- Ties the front of a robot's plastic skirt to its steel chassis plate. The skirt is lowered over the tab during assembly, and must come off again for service without breaking a bond.
- Datum: the plate's top face, and the line where the skirt's inner face would meet it.
- Plate: 6 mm thick, with a 5.5 mm hole 22.4 mm inward of that line. Only its underside can be reached once the skirt is on.
- Skirt: 4 mm ABS that leans inward by 4.9 degrees as it rises, slightly curved across. Leave about 0.4 mm for adhesive.
- Load: a 100 N shove on the skirt, 25 mm above the plate.
- Mop water and dust.
- Two per robot, 300 a year.

Because the screw can only be turned from below, the thread belongs in the tab. I bend an angle from 5 mm mild steel, which gives an M5 screw a full 5 mm of thread with no nut to hold, and zinc it against mop water.

The foot runs 34 mm inward from the leg's outer face, with the tapped hole at 22 mm, which leaves 0.4 mm for adhesive. The leg is 40 mm long and leans in by 4.9 degrees, so it lies parallel to the skirt and the adhesive stays even over its height. At 20 mm wide, its straight part gives about 640 mm² of bond; 100 N is then 0.16 MPa.

The same shove bends the angle with 2.5 N m: 30 MPa in the full section, and at most 40 MPa beside the hole. The tab is screwed down first and the skirt is bonded to it in place, so the holes always meet again after service.

The part in CadQuery (millimetres):

```python
"""Nose tab. z = 0 is the plate's top face; x = 0 is where the leg's outer face would meet it, 0.4 inward of the skirt's inner face, and x points outward."""

import math
import cadquery as cq

TAB_T, TAB_W, TAB_FOOT, TAB_LEG, TAB_SCREW = 5, 20, 34, 40, 22
NOSE_LEAN = 4.9

lean = math.radians(NOSE_LEAN)
knee = -TAB_T / 2 * (math.tan(lean) + 1 / math.cos(lean))

# middle of the leg's top end, and the half thickness across it
end_x, end_z = knee - TAB_LEG * math.sin(lean), TAB_T / 2 + TAB_LEG * math.cos(lean)
dx, dz = TAB_T / 2 * math.cos(lean), TAB_T / 2 * math.sin(lean)

tab = (
    cq.Workplane("XZ")
    .polyline([
        (-TAB_FOOT, 0),
        (0, 0),
        (end_x + dx, end_z + dz),
        (end_x - dx, end_z - dz),
        (2 * knee, TAB_T),
        (-TAB_FOOT, TAB_T),
    ])
    .close()
    .extrude(TAB_W / 2, both=True)
)

# the bend, with an inside radius of TAB_T
tab = tab.edges(cq.selectors.NearestToPointSelector((2 * knee, 0, TAB_T))).fillet(TAB_T)
tab = tab.edges(">X").fillet(2 * TAB_T)

tab = tab.cut(cq.Workplane("XY").center(-TAB_SCREW, 0).circle(5 / 2).extrude(TAB_T))  # M5

result = tab
```
